Curling the edge of a silk petal, or pressing a dimple into it, takes a slim heated point that looks aside.

- The point should aim 30 to 45 degrees off the shank's axis, must not tear silk, and should be no thicker than 3.5 mm over its last 10 mm.
- An electric iron at 200 °C takes the shank: 6 mm round, 20 mm deep, clamped by a side screw.
- The tool is stored foot down on a flat floor, in a 6.2 mm sleeve that guides it from 10 to 23 mm above the foot.
- Stay within 15 mm of the shank's axis and 100 mm of the foot, to clear other tools.
- The user pushes with up to 30 N, along the shank or across it.
- Quantity: 150 a year.

The piece is made from drawn 6 mm C260 brass rod, because free-cutting brass bends badly when cold. The plain rod is bent first, on a 20 mm radius, as an even section curves evenly. Then the taper is turned, the point ground and the whole polished.

The shank is full size up to 49 mm, where a 0.1 mm step marks the start of the taper. That runs from 5.8 mm to 3.1 mm at 72 mm. From there the end curves through 36 degrees and thins to 1.2 mm, with a 0.5 mm radius round the point so that it dents silk without tearing it.

Thinning towards the point keeps the bending stress fairly even along the curve. With 30 N across the point it peaks near 140 MPa, where the hook is about 2 mm thick. The point ends 84 mm above the foot and about 4 mm off the axis.

The model, in FreeCAD:

```python
"""Hook."""

import math

import FreeCAD as App
import Part
from FreeCAD import Vector

SHANK_D = 6  # drawn rod, h9, for the 6 mm socket of a flower iron
FOOT_CHAMFER = 0.5
HOOK_STEP_Z, HOOK_STEP_D = 49, 5.8
HOOK_BEND_Z, HOOK_BEND_R, HOOK_BEND = 72, 20, 36
HOOK_DS = (3.1, 2.8, 2.4, 1.9, 1.2)  # at even steps along the bend
HOOK_POINT_R = 0.5


def shank(length):
    rod = Part.makeCylinder(SHANK_D / 2, length)
    foot = min(rod.Faces, key=lambda f: f.CenterOfMass.z)
    return rod.makeChamfer(FOOT_CHAMFER, foot.Edges)


taper = Part.makeCone(
    HOOK_STEP_D / 2,
    HOOK_DS[0] / 2,
    HOOK_BEND_Z - HOOK_STEP_Z,
    Vector(0, 0, HOOK_STEP_Z),
)

sections = []
for i, d in enumerate(HOOK_DS):
    angle = math.radians(HOOK_BEND * i / (len(HOOK_DS) - 1))
    c, s = math.cos(angle), math.sin(angle)
    origin = Vector(HOOK_BEND_R * (1 - c), 0, HOOK_BEND_Z + HOOK_BEND_R * s)
    sections.append(Part.Wire(Part.makeCircle(d / 2, origin, Vector(s, 0, c))))
bend = Part.makeLoft(sections, True, False, False, 8)

hook = shank(HOOK_STEP_Z).fuse(taper).fuse(bend).removeSplitter()
point = max(hook.Faces, key=lambda f: f.CenterOfMass.z)
hook = hook.makeFillet(HOOK_POINT_R, point.Edges)

result = hook
Part.show(result)
```
